Behind the payload bay of an unmanned aircraft, a frame across the fuselage joins front and rear structure and passes at worst 190 N from the payload deck to the shell, half at each side. With y from the middle and z from the ground, the shell is an oval about 306 mm wide inside, from z 130 to 408, with a seam tape 20 mm wide on spine and belly; 10 mm tubes end here at y ±108, z 253 from ahead and y ±32, z 260 from behind, and 3 mm decks with undersides at z 270 arrive with 24 mm tabs at y ±70 from ahead and ±24 from behind. Upright 3 mm plates butt on the front at y ±95, z 273 to 378, and bearers on the back at y ±66, z 250 to 270; cables and stray water must pass, and 120 are needed a year.

Everything that meets this frame does so square to one plane, so it is a flat plate: 3 mm birch plywood, cut by laser and varnished.

Two windows, 220 × 96 and 186 × 104 mm, pass the cables. Between them stays a band 42 mm high that holds all the tabs and tubes. It bends by 95 N × 83 mm = 7.9 N m. At the weakest place, through a rear tube's hole and the slot above it, about 770 mm³ remain, so the stress is 10 MPa, low for birch plywood.

The upper window ends at y ±93, so the upright plates, whose inner faces lie at 93.5, still land on wood. The lower one stops at z 244, below the bearers. Slots and holes are 0.15 mm oversize for glue. The edge is flat at spine and belly to clear the tape, and a half-round notch 8 mm wide at the lowest point lets water through.

The model, in build123d:

```python
"""Middle bulkhead."""

import functools
import math
from collections import namedtuple
from build123d import *

BOND = 0.15  # glue line
PLY = 3
TAPE_W, TAPE_T, TAPE_GAP = 20, 0.2, 0.1  # glass tape, laid wet, laps every seam between formed skins from inside
LENGTH = 1880
NOSE_Z, THRUST_Z, CONE_R = 227, 332, 38
CONE = (CONE_R, THRUST_Z - CONE_R, THRUST_Z + CONE_R, THRUST_Z, 0)
FUSELAGE = [(0, 7, NOSE_Z - 7, NOSE_Z + 7, NOSE_Z, 0), (-10, 37, 197, 261, NOSE_Z, 0), (-37, 69, 175, 293, 229, 0.1), (-80, 98, 158, 323, 233, 0.2),
            (-150, 125, 143, 354, 238, 0.3), (-240, 144, 135, 381, 244, 0.5), (-350, 155, 130, 399, 250, 0.75), (-480, 159, 128, 410, 255, 1),
            (-680, 159, 128, 414, 258, 1), (-850, 155, 128, 410, 261, 1), (-1000, 141, 136, 404, 266, 0.95), (-1190, 114, 168, 395, 279, 0.75),
            (-1370, 87, 211, 386, 297, 0.55), (-1530, 65, 246, 379, 312, 0.4), (-1680, 50, 272, 374, 323, 0.2), (-1800, 41, 289, 371, 330, 0.05),
            (-1855, *CONE), (-LENGTH, *CONE)]
SHELL = 1.1
INSIDE, UNDER_TAPE = SHELL + BOND, SHELL + TAPE_GAP + TAPE_T + BOND
LIMBER_R = 4
Deck = namedtuple("Deck", "front rear z width tab_y")
Bulkhead = namedtuple("Bulkhead", "x top windows decks longerons")
STATIONS = (-150, -483, -864, -1297, -1497)
TAB = 24
BATTERY_FLOOR = Deck(STATIONS[0] - PLY, STATIONS[1], 175, 190, 24)
CENTRE_DECK = Deck(STATIONS[1] - PLY, STATIONS[2], 270, 216, 70)
AVIONICS_TRAY = Deck(STATIONS[2] - PLY, STATIONS[3], 270, 150, 24)
PHASE_LOW, PHASE_HIGH = 285, 350  # slots that carry the pusher's leads through the last two bulkheads
LONGERON_D, FRONT_LONGERON, REAR_LONGERON = 10, (108, 253), (32, 260)  # y, z
BULKHEADS = [Bulkhead(STATIONS[0], 263, [(218, 160, 58)], [BATTERY_FLOOR], [FRONT_LONGERON]),
             Bulkhead(STATIONS[1], 440, [(216, 250, 52), (296, 184, 32), (384, 110, 22)], [BATTERY_FLOOR, CENTRE_DECK], [FRONT_LONGERON]),
             Bulkhead(STATIONS[2], 440, [(196, 220, 96), (338, 186, 104)], [CENTRE_DECK, AVIONICS_TRAY], [FRONT_LONGERON, REAR_LONGERON]),
             Bulkhead(STATIONS[3], 440, [(228, 84, 34), (PHASE_LOW, 26, 6), (336, 112, 74)], [AVIONICS_TRAY], [REAR_LONGERON]),
             Bulkhead(STATIONS[4], 440, [(308, 92, 56), (PHASE_HIGH, 44, 7)], [], [REAR_LONGERON])]
ADAPTER = (22, 80, 22)
ADAPTER_Y = 45
ADAPTER_Z = 345
ADAPTER_LUG_Z = (ADAPTER[2] + 8) / 2
ADAPTER_SCREWS = [(side * ADAPTER_Y, ADAPTER_Z + end * ADAPTER_LUG_Z) for side in (1, -1) for end in (1, -1)]
LUG_NUT_D = 4.5


def block(x0, x1, y0, y1, z0, z1):
    return Solid.make_box(abs(x1 - x0), abs(y1 - y0), abs(z1 - z0), Plane((min(x0, x1), min(y0, y1), min(z0, z1))))


def rod(d, start, end):
    way = Vector(end) - Vector(start)
    return Solid.make_cylinder(d / 2, way.length, Plane(start, z_dir=way))


def fair(sections):
    """A smooth loft that never overshoots its sections. Each section is a closed chain of Bezier curves."""
    flat = [[v for curve in section for point in curve for v in point] for section in sections]
    steps = [math.dist(a, b) for a, b in zip(flat, flat[1:])]
    rates = [[(v - u) / h for u, v in zip(a, b)] for a, b, h in zip(flat, flat[1:], steps)]
    inner = [[3 * (g + h) / ((g + 2 * h) / p + (2 * g + h) / q) if p * q > 1e-12 else 0 for p, q in zip(a, b)] for a, b, g, h in zip(rates, rates[1:], steps, steps[1:])]
    slopes, faces = [rates[0], *inner, rates[-1]], []
    for k, h in enumerate(steps):
        net = [flat[k], [v + s * h / 3 for v, s in zip(flat[k], slopes[k])], [v - s * h / 3 for v, s in zip(flat[k + 1], slopes[k + 1])], flat[k + 1]] if inner else flat
        at = 0
        for curve in sections[0]:
            faces.append(Face.make_bezier_surface([[tuple(row[at + 3 * i:at + 3 * i + 3]) for i in range(len(curve))] for row in net]))
            at += 3 * len(curve)
    caps = [Face(Wire([Edge.make_bezier(*curve) for curve in sections[k]])) for k in (0, -1)]
    return Solid(Shell(faces + caps)).fix()


def oval(x, half, bottom, top, widest, full):
    """A section across x, fuller below its widest line than above it."""
    above, below = 0.552 + 0.07 * full, 0.552 + 0.16 * full
    quarters = ((1, top, 1, above), (1, bottom, -1, below), (-1, bottom, 1, below), (-1, top, -1, above))
    return [[(x, side * half * a, widest + (z - widest) * b) for a, b in [(0, 1), (k, 1), (1, k), (1, 0)][::way]] for side, z, way, k in quarters]


@functools.cache
def fuselage(wall=0.0):
    """The fuselage's outer form, or the room wall inside it, which runs out at the tail."""
    rows = [(-wall, *FUSELAGE[0][1:])]
    for before, row, after in zip(FUSELAGE, FUSELAGE[1:-2], FUSELAGE[2:]):
        side, bottom, top = (wall * math.hypot(1, (after[i] - before[i]) / (after[0] - before[0])) for i in (1, 2, 3))
        rows.append((row[0], row[1] - side, row[2] + bottom, row[3] - top, row[4], row[5] * (1 + wall / row[1])))
    cone = (CONE_R - wall, THRUST_Z - CONE_R + wall, THRUST_Z + CONE_R - wall, THRUST_Z, 0)
    return fair([oval(*row) for row in [*rows, (FUSELAGE[-2][0], *cone), (-LENGTH - 2 * bool(wall), *cone)]])


def slice_of(body, plane):
    return (body & Face.make_rect(4000, 4000, plane)).faces()[0]


@functools.cache
def between_tapes():
    """What passes sideways between the tapes on spine and belly."""
    return Solid.extrude(Pos(0, TAPE_W / 2 - 200, 0) * slice_of(fuselage(UNDER_TAPE), Plane.XZ.offset(TAPE_W / 2)), (0, 400, 0))


def limber(frame):
    """The notch at the lowest point of a frame that stands across x."""
    box = frame.bounding_box()
    return rod(2 * LIMBER_R, (box.min.X - 1, 0, box.min.Z), (box.max.X + 1, 0, box.min.Z))


k = 2

x, top, windows, decks, longerons = BULKHEADS[k]
narrow = x if k < 2 else x - PLY
outline = Pos(x - PLY - narrow, 0, 0) * slice_of(fuselage(UNDER_TAPE if x == STATIONS[3] else INSIDE), Plane.YZ.offset(narrow))
clear = slice_of(between_tapes(), Plane.YZ.offset(narrow)).bounding_box()
with BuildPart() as plate:
    extrude(outline, PLY, dir=(1, 0, 0))
    add(block(x + 5, x - 5, -200, 200, clear.min.Z, min(top, clear.max.Z)), mode=Mode.INTERSECT)
    with BuildSketch(Plane.YZ.offset(x - PLY)):
        for z, width, height in windows:
            with Locations((0, z)):
                RectangleRounded(width, height, 0.45 * height)
        for deck in decks:
            with Locations((deck.tab_y, deck.z + PLY / 2), (-deck.tab_y, deck.z + PLY / 2)):
                Rectangle(TAB + BOND, PLY + BOND)
        with Locations(*[(side * y, z) for y, z in longerons for side in (1, -1)]):
            Circle((LONGERON_D + BOND) / 2)
        if x == STATIONS[1]:
            with Locations(*ADAPTER_SCREWS):
                Circle(LUG_NUT_D / 2 + 0.05)
    extrude(amount=PLY, mode=Mode.SUBTRACT)
    add(limber(plate.part), mode=Mode.SUBTRACT)

result = plate.part
```
